Behind the shoulder pivot of a surgical arm, four equal weights in a stack balance part of the arm. Design the single weight. Datum: the arm's roll axis, seen from behind.

- The stack starts 83 mm behind the pivot, may be 100 mm deep, and must give at least 16 N m about the pivot.
- It is held to a 12 mm back plate with M8 threads at 48 mm up and 62 mm to each side, and 40 mm down and 50 mm to each side. Screws are 110 mm long, with 1.6 mm washers, and must not pass through the plate.
- A motor, 101 mm across, lies 106 mm above the axis. Its plug reaches out past it to one side, down to 81 mm above the axis.
- Nuts on 17 mm washers hold the back plate at 82 mm up and 82 mm to each side, and 90 mm down and 62 mm to each side. Their screws end 14 mm behind the plate.
- Wiring climbs from below to the axis; keep 36 mm of width clear.
- The cover's bosses meet the second weight 82 mm to each side, level with the axis, and take M3 screws.
- Indoors, under the cover; 1,200 a year.

Steel packs the moment into 100 mm of depth, and S235 plate is laser cut cheaply. Each weight is 3.4 kg; four make 13.7 kg, 131 mm behind the pivot, so 13.7 × 9.81 × 0.131 = 17.6 N m.

The outline fills the room around its neighbours. A notch above clears the motor by about 3 mm. A 40 mm slot from below, rounded at its end 20 mm above the axis, lets the wiring through. The two halves stay joined by the 32 mm between slot and notch.

Rolled plate varies in thickness, and four errors would add up. So each is faced to 24.2 mm. The stack is then 96.8 mm, and a 110 mm screw with its washer puts 11.6 mm of thread into the 12 mm back plate.

All four have M3 holes in both sides, though only the second uses them: one part number is simpler than two. Zinc plating stops rust.

The model, in FreeCAD:

```python
"""Counterweight."""

import math
import FreeCAD as App
import Part
from FreeCAD import Vector

PITCH = {3: 0.5, 4: 0.7, 5: 0.8, 6: 1, 8: 1.25, 10: 1.5, 12: 1.75, 16: 2}
CLEAR = {3: 3.4, 4: 4.5, 5: 5.5, 6: 6.6, 8: 9, 10: 11}


def both_sides(points):
    """An outline from its half at y > 0."""
    return points + [(x, -y, r) for x, y, r in reversed(points)]


def outline(points):
    """A face through corners (u, v, radius)."""
    ends, arcs = [], []
    for before, corner, after in zip(points[-1:] + points[:-1], points, points[1:] + points[:1]):
        c, r = Vector(corner[0], corner[1], 0), corner[2]
        a = (Vector(before[0], before[1], 0) - c).normalize()
        b = (Vector(after[0], after[1], 0) - c).normalize()
        half = a.getAngle(b) / 2
        start = c + a * (r / math.tan(half))
        end = c + b * (r / math.tan(half))
        middle = c + (a + b).normalize() * (r / math.sin(half) - r)
        ends.append((start, end))
        arcs.append(Part.Arc(start, middle, end).toShape())
    edges = []
    for arc, p, q in zip(arcs, ends, ends[1:] + ends[:1]):
        edges += [arc, Part.LineSegment(p[1], q[0]).toShape()]
    return Part.Face(Part.Wire(edges))


def bore(shape, places, d, depth, direction):
    return shape.cut([Part.makeCylinder(d / 2, depth, place, direction) for place in places])


def tapped(shape, places, size, grip, direction):
    """Threads that take `grip` of a screw."""
    shape = bore(shape, places, size, grip + 2 * PITCH[size], direction)
    return bore(shape, places, size - PITCH[size], grip + 4 * PITCH[size], direction)


WEIGHT_SCREWS = [(48, 62), (48, -62), (-40, 50), (-40, -50)]
WEIGHT = 24.2
WEIGHT_WIDE = 82


def make_counterweight():
    """One of the plates behind the pivot: open below for the wiring, and above for the motor.
    The origin is on the roll axis; x points up, y to the side, and z toward the pivot, with the front face on z = 0."""
    profile = outline(both_sides([(52, 22, 20), (77, 50, 6), (77, 66, 6), (56, WEIGHT_WIDE, 6), (-50, WEIGHT_WIDE, 6), (-72, 62, 6), (-72, 20, 4), (20, 20, 19)]))
    weight = profile.extrude(Vector(0, 0, -WEIGHT))
    weight = bore(weight, [Vector(x, y, 0) for x, y in WEIGHT_SCREWS], CLEAR[8], WEIGHT, Vector(0, 0, -1))
    for side in (1, -1):
        weight = tapped(weight, [Vector(0, side * WEIGHT_WIDE, -WEIGHT / 2)], 3, 5, Vector(0, -side, 0))
    return weight


result = make_counterweight()
Part.show(result)
```
